Make the panel that an ultrasonic ranger is stuck to, so that it looks straight ahead from a robot.

The ranger's board is 45 x 20 mm and weighs 9 g. Its centre sits 11 mm above the top of the shelf that carries your panel, midway across. Foam tape, 40 x 20 mm, joins its back to your front face. Four leads leave from pins on its top edge, so keep that edge open.

The shelf is 3 mm acrylic. In its front edge is a notch 14.4 mm wide and 3 mm deep from front to back; your panel's face lines up with that edge. There is 55 mm of height above the shelf. Expect no more force than a tug on the leads while plugging in. Dry indoor use, a single piece.

The panel must stand square in a 3 mm deep notch, so I cut it from 3 mm acrylic, which also cements to the acrylic shelf. One laser pass makes it.

It is 56 mm wide and 22 mm high. The 20 mm board, centred at 11 mm, is then backed over its full height with 1 mm to spare above and below, and the tape has its full area. The panel stops just above the board, so the leads leave freely.

A tab 14 mm wide and 3 mm long drops through the notch to the shelf's underside. It sets the panel's place sideways, with 0.4 mm of play, and adds glued area against a tug. The top corners are cut off by 6 mm, which still leaves the board's corners backed.

CAD program (FreeCAD, mm):

```python
"""Sensor upright, drawn lying flat: y runs up from the shelf's top at y = 0, and z = 0 is the front face."""

import FreeCAD as App
import Part
from FreeCAD import Vector

SHELF_T = 3
UPRIGHT = (56, 22)
UPRIGHT_CUT = 6
TAB_W = 14

width, height = UPRIGHT
outline = Part.makePolygon([
    Vector(-width / 2, 0, 0),
    Vector(-TAB_W / 2, 0, 0),
    Vector(-TAB_W / 2, -SHELF_T, 0),
    Vector(TAB_W / 2, -SHELF_T, 0),
    Vector(TAB_W / 2, 0, 0),
    Vector(width / 2, 0, 0),
    Vector(width / 2, height - UPRIGHT_CUT, 0),
    Vector(width / 2 - UPRIGHT_CUT, height, 0),
    Vector(-width / 2 + UPRIGHT_CUT, height, 0),
    Vector(-width / 2, height - UPRIGHT_CUT, 0),
    Vector(-width / 2, 0, 0),
])
upright = Part.Face(outline).extrude(Vector(0, 0, SHELF_T))

result = upright
Part.show(result)
```
